Closes one end of an actuator barrel and holds back its springs. Sizes are in mm along the barrel from its middle.

- Barrel: bore 120, end face at 133.
- Fastening: a 4 mm wire, fed in sideways, lies half in a barrel groove whose outer flank is at 128.
- Springs: one 82 outside, one 45 inside, both seated at 201; 4.2 kN outwards at most.
- Air: the room behind the cap takes in the actuator's exhaust air; the supply is 8 bar at most.
- Piston: its 119.6 head comes out to 111.5, its 100 skirt to 127.5.
- Seal: O-ring 114 x 3.5, inward of the wire.
- An M8 rod must pass through the centre to draw the cap home; afterwards an M12 screw closes the hole.
- Whole end, with a screw head and nut standing 16.5 out, within 250.
- Hosed down outdoors.
- 1,600 a year.

The load is a push from the springs and from the air behind the cap, and the wire spreads it round the groove. The springs' 4.2 kN over 330 degrees is about 12 N per mm. Should the full 8 bar ever stand behind the cap, it adds 9 kN over the 120 mm bore, and the wire carries about 38 N per mm. That shears the 4.1 mm land between the cap's two grooves at about 9 MPa, which A356 bears easily. So the cap needs no screw lugs and can be a plain round shell, cast in a steel mould in A356, with walls of about 5.5 mm.

The spigot starts at 112, just clear of the piston's head, and its 105 mm mouth lets the skirt in. It carries the O-ring groove and the wire groove. The rim stands 0.4 mm off the barrel when the springs load the wire. Pressing the cap home by that much lines up the grooves, so the wire goes in freely.

Inside, a well of 88 mm clears the outer spring, and a 43 mm spigot centres the inner one. The M12 thread runs through this spigot and the boss, 17 mm in all, and passes the M8 rod. Paint covers the outside against weather.

The part in CadQuery (millimetres):

```python
"""Spring cap."""

import cadquery as cq

BREAK = 0.4  # chamfer on the cut edges that a hand meets
SEAL_ROOM = 2.9
GROOVE_W = 4.8
CASE_X = 133
BORE_R, LAND_R = 60, 59.8
GROOVE_R = BORE_R - SEAL_ROOM
KEY_X = 126
KEY_D = 4
KEY_W = 4.4
KEY_DEEP = 2.1
CAP_SHOULDER = CASE_X + KEY_W - KEY_D  # the cap is pressed home to line up the grooves, then its springs wedge the key
SPIGOT_R = 21.5
SPIGOT_H = 10
CAP_X, CAP_SEAL_X, CAP_MOUTH_R, CAP_WELL_R, CAP_FLOOR = 112, 117.5, 52.5, 44, 201
RIM_R, RIM_T, CONE_R, CONE_END_R, CAP_END, CAP_BOSS_R, CAP_BOSS, CAP_THREAD = 65.5, 9, 55.5, 49, 207, 15, 208, 12


def section(points):
    """Half section of a round piece from (radius, height) points; a third number rounds that corner."""
    corners = [p[:2] for p in points]
    half = cq.Sketch().polygon([*corners, corners[0]])
    for p in points:
        if len(p) > 2:
            half = half.reset().vertices(cq.selectors.NearestToPointSelector((*p[:2], 0))).fillet(p[2])
    return half.reset()


def groove(floor, top, start, width):
    return cq.Workplane("XY", origin=(0, 0, start)).circle(top).circle(floor).extrude(width)


CAP_SPIGOT = [(LAND_R - 0.8, CAP_X), (LAND_R, CAP_X + 2), (LAND_R, CAP_SHOULDER), (RIM_R - BREAK, CAP_SHOULDER), (RIM_R, CAP_SHOULDER + BREAK)]
CAP_OUTSIDE = [(RIM_R - 0.3, CASE_X + RIM_T, 5), (CONE_R, CASE_X + RIM_T + 1, 3), (CONE_END_R, CAP_END, 5), (CAP_BOSS_R + 0.2, CAP_END, 0.8)]
CAP_BOSS_EDGE = [(CAP_BOSS_R, CAP_BOSS - BREAK), (CAP_BOSS_R - BREAK, CAP_BOSS)]
CAP_BORE = [(CAP_THREAD / 2, CAP_BOSS), (CAP_THREAD / 2, CAP_FLOOR - SPIGOT_H)]
CAP_INSIDE = [(SPIGOT_R - 1, CAP_FLOOR - SPIGOT_H, 2), (SPIGOT_R, CAP_FLOOR, 1), (CAP_WELL_R, CAP_FLOOR, 2.5), (CAP_MOUTH_R - 1.5, CASE_X, 20), (CAP_MOUTH_R, CAP_X)]

cap = (
    cq.Workplane("XZ")
    .placeSketch(section([*CAP_SPIGOT, *CAP_OUTSIDE, *CAP_BOSS_EDGE, *CAP_BORE, *CAP_INSIDE]))
    .revolve(360, (0, 0, 0), (0, 1, 0))
    .cut(groove(GROOVE_R, BORE_R, CAP_SEAL_X - GROOVE_W / 2, GROOVE_W))
    .cut(groove(BORE_R - KEY_DEEP, BORE_R, KEY_X - KEY_D / 2, KEY_W))
)

result = cap
```
